- Purpose: the input wheel of a servo's last idler gear, next to the output.
- Driven by a pinion of 12 teeth, module 0.3, 20°, profile shift +0.4, on an axis 8.7 mm away.
- Turns a coaxial pinion of 10 teeth, module 0.5, shift +0.4, whose end is turned down to 5.4 mm across.
- Heights from a bush face in the cover, downward: the top of the output gear's toothed rim passes at 3.1 mm.
- The output gear's hub, 6.5 mm across, stands 10.5 mm from this wheel's axis.
- Stall of the servo puts 136 N on the teeth, friction left out, often and in both directions; 199 rpm at most, with the supply at 8.4 V, in grease.
- Yearly need: 5,000.

With 8.7 mm centres and 12 teeth on the driver, this wheel has 46. Shifted by −0.4, it is 14.16 mm across and passes the output hub with 0.17 mm to spare.

A face of 2.6 mm uses most of the 3.1 mm of height. The root then sees about 136 / (2.6 × 0.3) × 3.7 = 650 MPa, far beyond brass. The wheel is 16MnCr5, hobbed and then case hardened, because the small teeth also press hard on each other's flanks.

The pinion's turned-down teeth enter a broached hole of the same form. Ten teeth share the 0.94 N·m, so the joint doesn't rely on friction. The hole is 5.38 mm across, 0.02 mm tight on their tips, and a countersink guides them in.

Tooth thinning is only 0.03 mm, since play this near the output shows at the steering.

The model, in build123d:

```python
"""Third wheel, drawn upside down: z = 0 is its face toward the cover's bush, 0.15 mm below the bush, and z runs down toward the output gear. The pinion enters from that side."""

import math
from build123d import *

MESH_3 = (12, 46, 0.3, 0.4, 0.03)
MESH_4 = (10, 32, 0.5, 0.4, 0.025)
PRESSURE_ANGLE = 20


def pinion_of(mesh):
    return dict(teeth=mesh[0], module=mesh[2], shift=mesh[3], backlash=0.0)


def wheel_of(mesh):
    return dict(teeth=mesh[1], module=mesh[2], shift=-mesh[3], backlash=mesh[4])


def tip_r(gear):
    return gear["module"] * (gear["teeth"] / 2 + 1 + gear["shift"])


THIRD_WHEEL = wheel_of(MESH_3)
THIRD_PINION = pinion_of(MESH_4)
THIRD_FACE = 2.6
THIRD_STUB = (5.4, 4.6)
STUB_PRESS, STUB_FLANK_PLAY = 0.02, 0.02
EDGE = 0.1
LEAD_IN = 0.2


def level(z):
    return Plane.XY.offset(z)


def section(points):
    """Half of a round piece, from (radius, z) corners."""
    with BuildSketch(Plane.XZ) as shape:
        with BuildLine():
            Polyline(*points, close=True)
        make_face()
    return shape.sketch


def seat(x, z, diameter, depth, lead=LEAD_IN):
    """The room of a round seat with its lead-in; it runs from its mouth at z, upward if depth is positive."""
    r, way = diameter / 2, math.copysign(1, depth)
    with BuildPart() as room:
        revolve(section([(0, z), (r + lead, z), (r, z + way * lead), (r, z + depth), (0, z + depth)]), Axis.Z)
    return Pos(x, 0) * room.part


def tooth_gaps(z, teeth, module, shift, backlash):
    """The gaps that a hob cuts; one tooth points along +x."""
    alpha, pitch = math.radians(PRESSURE_ANGLE), module * teeth / 2
    base, root, outer = pitch * math.cos(alpha), pitch + module * (shift - 1.25), pitch + module * (shift + 1.05)
    thickness = module * (math.pi / 2 + 2 * shift * math.tan(alpha)) - backlash
    involute = lambda a: math.tan(a) - a

    def flank(r, side):
        half = math.pi / teeth - thickness / (2 * pitch) - involute(alpha) + involute(math.acos(min(base / r, 1)))
        return r * math.cos(half), side * r * math.sin(half)

    radii = [root + (outer - root) * k / 6 for k in range(7)]
    with BuildSketch() as gap:
        with BuildLine():
            Spline(*[flank(r, -1) for r in radii])
            ThreePointArc(flank(outer, -1), (outer, 0), flank(outer, 1))
            Spline(*[flank(r, 1) for r in radii])
            Line(flank(root, 1), flank(root, -1))
        make_face()
    with BuildSketch(level(z)) as gaps:
        with PolarLocations(0, teeth, start_angle=180 / teeth):
            add(gap.sketch)
    return gaps.sketch


def stub_hole(pinion, stub):
    """The broached hole that takes a pinion's turned-down teeth: tight on their tips."""
    with BuildSketch() as hole:
        Circle((stub[0] - STUB_PRESS) / 2)
        add(tooth_gaps(0, **{**pinion, "backlash": -STUB_FLANK_PLAY}), mode=Mode.SUBTRACT)
        Circle(stub[1] / 2)
    return hole.sketch


def mouth_r(stub):
    return (stub[0] + EDGE) / 2


def stub_mouth(z, stub):
    """The countersink in a wheel's top face, which centres the pinion's stub."""
    lead = mouth_r(stub) - stub[1] / 2
    return seat(0, z, stub[1], -2 * lead, lead)


gear = THIRD_WHEEL
face = THIRD_FACE
pinion = THIRD_PINION
stub = THIRD_STUB

with BuildPart() as wheel:
    Cylinder(tip_r(gear), face, align=(Align.CENTER, Align.CENTER, Align.MIN))
    extrude(tooth_gaps(0, **gear), face, mode=Mode.SUBTRACT)
    add(stub_mouth(face, stub), mode=Mode.SUBTRACT)
    extrude(stub_hole(pinion, stub), face, mode=Mode.SUBTRACT)

result = wheel.part
```
